This shaft takes the turning of a removable hand crank through a rotating sleeve to a gear inside a dividing head.

Positions run outward from the gear's inner face.

- Bearing plate: 12 mm bore from -9 to 0 mm. The gear's face runs on a pad round it.
- Gear: 16 mm bore, 0 to 16 mm, key 5 × 5 × 12 mm.
- Sleeve: 15 mm bore from 26 to 99 mm. Its inner end must keep the shaft from coming out.
- Crank: 15 mm bore from 100 to 117 mm, key 5 × 5 × 12 mm. The bore ends in a 2.5 mm web with a 10.5 mm hole. A 2 mm washer and an M10 nut, 8.4 mm high, clamp the web.
- The crank's key must stay in the shaft when the crank is off.
- Torque 3.5 Nm, both ways, at hand speed.
- Oiled daily; the outer end meets coolant.
- 600 a year.

Turned from C45 bar, the shaft is 139 mm long and steps to suit each neighbour. Counting only a 12 mm core at the crank's keyseat, 3.5 Nm gives about 10 MPa, so the bores set the diameters.

A 22 mm collar between gear and sleeve does two jobs. The gear seats against one side, and the other stops 0.3 mm short of the sleeve, which holds the shaft in. The 12 mm pilot runs 0.5 mm into the gear, so the gear's face alone touches the bearing pad.

Both running lands are 0.04 mm under their bores. At 117 mm the shaft steps down to M10, and the nut clamps the crank's web on that step. Web, washer and nut add up to 12.9 mm, and the stud is 13 mm long.

The crank's keyseat is 0.02 mm narrower than its key, which therefore stays put. Both keyseats lie on one side, so they can be milled in one setting.

The model, in CadQuery:

```python
"""Crank shaft. Z runs outward along the axis; the gear's inner face lies at z = 89."""

import cadquery as cq

RUN = 0.04
SLIP = 0.02
SNUG = 0.02
EDGE = 0.5
KEY_W = 5
KEY_SUNK = 3
SHORT_KEY = 12
LID_Z = 80
PILOT_D = 12
SPUR_L = 16
SPUR_BORE = 16
SPUR_Z = 89
HELICAL_W = 14
INPUT_Z = 125
SHAFT_D = 15
SEAT_FOOT = 190
SEAT_TOP = 206
SHAFT_TOP = 219
CRANK_KEY_Z = 199


def land(d, start, end, corners):
    """A turned land from start to end; the chosen corners are chamfered."""
    return (
        cq.Workplane("XY", origin=(0, 0, start))
        .circle(d / 2)
        .extrude(end - start)
        .edges(corners)
        .chamfer(EDGE)
    )


def groove(d, start, end):
    return (
        cq.Workplane("XY", origin=(0, 0, start))
        .circle(d / 2 + 6)
        .circle(d / 2)
        .extrude(end - start)
    )


def keyseat(d, z, length=SHORT_KEY, width=KEY_W, sunk=KEY_SUNK):
    return (
        cq.Workplane("YZ", origin=(d / 2 - sunk, 0, z))
        .slot2D(length, width, 90)
        .extrude(sunk)
    )


GEAR_FOOT = INPUT_Z - HELICAL_W / 2
SHAFT_KEY_Z = SPUR_Z + SPUR_L / 2

shaft = (
    land(PILOT_D - RUN, LID_Z, SPUR_Z + 0.5, "<Z")
    .union(land(SPUR_BORE - SLIP, SPUR_Z + 0.5, SPUR_Z + SPUR_L, "<Z"))
    .union(land(22, SPUR_Z + SPUR_L, GEAR_FOOT - 3.3, "%CIRCLE"))
    .union(land(SHAFT_D - RUN, GEAR_FOOT - 3.3, SEAT_TOP, ">Z"))
    .union(land(10, SEAT_TOP, SHAFT_TOP, ">Z"))
    .cut(groove(SHAFT_D - 0.6, SEAT_FOOT, SEAT_FOOT + 1.1))
    .cut(groove(7.7, SEAT_TOP, SEAT_TOP + 2.65))
    .cut(keyseat(SPUR_BORE, SHAFT_KEY_Z))
    .cut(keyseat(SHAFT_D, CRANK_KEY_Z, width=KEY_W - SNUG))
)

result = shaft
```
